Under an underwater vehicle's hull, one lengthwise member on each side joins the hull saddles to the survey frame, holds a lamp in its front end and protects the lamp's cable. Both members should be the same piece. The datum is the lamp's rear shoulder; distances run aft.

- Lamp: 35.6 mm spigot, 12 mm long, with one M4 thread at 6 mm.
- Rear end plug: the same spigot, its shoulder at 438 mm and its M4 thread at 432 mm. Both threads face up.
- Four vertical M6 bolts, in spacers 10 mm across, at 48, 92, 306 and 350 mm. They stand 5.5 mm inboard of the axis.
- A bar below has a round seat of 40 mm diameter.
- The lamp's moulded cable plug, 17 mm across, must pass right through.
- The survey frame weighs 12 kg; allow three times that when lifting.
- Flooded with sea water.

A round tube does all three jobs: it fits the seat below, takes the spigots in its ends and encloses the cable. I choose 6061 tube of 40 by 2 mm, sawn to 438 mm and hard-anodised against the sea. Its 36 mm bore leaves 0.2 mm round the spigots.

Clamping across a thin tube would flatten it. The bolts' spacers therefore pass right through, in 10.2 mm holes in both walls, and carry the clamping force. Half the frame at three times its weight is 177 N, or 44 N a bolt.

With the spacers off centre, the wider side of the bore is 18.5 mm, enough for the 17 mm cable plug. Spacers on the axis would leave only 13 mm.

The small screw holes at both ends also go through both walls. The tube can then be turned upside down for the other side, which puts the bolts inboard again, and one drilling jig serves both.

The part in CadQuery (millimetres):

```python
"""Rail. Along y, as on the left; on the right it lies upside down. The lamp's shoulder, the brief's datum, lies at y = -218; aft is +y, and inboard is -x. Its bolts pass it in spacers, so that they don't flatten it."""

import cadquery as cq

CLEARANCE = {2: 2.4, 2.5: 2.9, 3: 3.4, 4: 4.5, 5: 5.5, 6: 6.6, 8: 9}
SIDES = (1, -1)
RAIL_D = 40
RAIL_WALL = 2
RAIL_FRONT = -218
RAIL_REAR = 220
RAIL_LOCK = 6
RAIL_SPACER_D = 10
RAIL_BOLT_OFFSET = 5.5  # the spacers stand inboard of the rail's axis, and leave a way of 18.5 for the lamp's moulded plug of 17
SADDLE_Y = (-148, 110)
RAIL_BOLT_Y = 22

RAIL_BOLTS_Y = [y + t * RAIL_BOLT_Y for y in SADDLE_Y for t in SIDES]

rail = (
    cq.Workplane("XZ", origin=(0, RAIL_FRONT, 0))
    .circle(RAIL_D / 2)
    .circle(RAIL_D / 2 - RAIL_WALL)
    .extrude(RAIL_FRONT - RAIL_REAR)
    .copyWorkplane(cq.Workplane("XY", origin=(0, 0, RAIL_D / 2)))
    .pushPoints([(-RAIL_BOLT_OFFSET, y) for y in RAIL_BOLTS_Y])
    .hole(RAIL_SPACER_D + 0.2)
    .copyWorkplane(cq.Workplane("XY", origin=(0, 0, RAIL_D / 2)))
    .pushPoints([(0, RAIL_FRONT + RAIL_LOCK), (0, RAIL_REAR - RAIL_LOCK)])
    .hole(CLEARANCE[4])
)

result = rail
```
